We need 300,000 contact pads a year for the moving arms of a three-pole circuit breaker. Each pad carries 40 A, switches 600 V AC for 10,000 operations and must part on faults of up to 65 kA at 480 V.

The pad sits on the 3 mm wide edge of a copper arm. Its centre lies 34 mm from the arm's pivot, and the arm ends 4 mm beyond that centre. When closed, it meets a fixed pad of 8 × 8 mm, centred opposite.

The arm is sprung. At full travel its bare edge would pass 1.6 mm beyond the fixed pad's face. The spring gives its intended 7.4 N when the arm is held back by 3.1 mm at the pad's centre. Contact material is costly, so use little of it. The surroundings are dry, at up to 40 °C.

The pad has to carry current, resist arcing and not weld to its partner, while using little silver. Silver with tin oxide does this: the oxide hinders welding and slows erosion. The pad is pressed from powder and sintered, which suits a plain prism with 0.8 mm corner radii.

Its thickness follows from the arm's travel: 3.1 − 1.6 = 1.5 mm. As the pad wears, the spring follows it, and even with the whole pad gone 1.6 mm of travel would remain against an unworn partner.

It is 7 mm long, so it stops 0.5 mm short of the arm's end and lies 0.5 mm inside the fixed pad at each end. It is 4 mm wide, which leaves 0.5 mm beyond each side of the arm's edge for a fillet of braze. Sideways it has 2 mm to spare on the fixed pad.

Braze wets the oxide poorly, so a pad of silver with tin oxide right through could come off the arm. The 0.2 mm next to the arm is therefore fine silver, pressed and sintered in one piece with the rest. Of the pad's 1.5 mm, 1.3 mm is contact material.

CAD program (CadQuery, mm):

```python
"""Moving contact."""

import cadquery as cq

CONTACT_T = 1.5  # the top 0.2, next to the arm, is fine silver for brazing
MOVING_L = 7
ARM_T = 3

result = (
    cq.Workplane("XY")
    .box(MOVING_L, ARM_T + 1, CONTACT_T, centered=(True, True, False))
    .edges("|Z")
    .fillet(0.8)
)
```
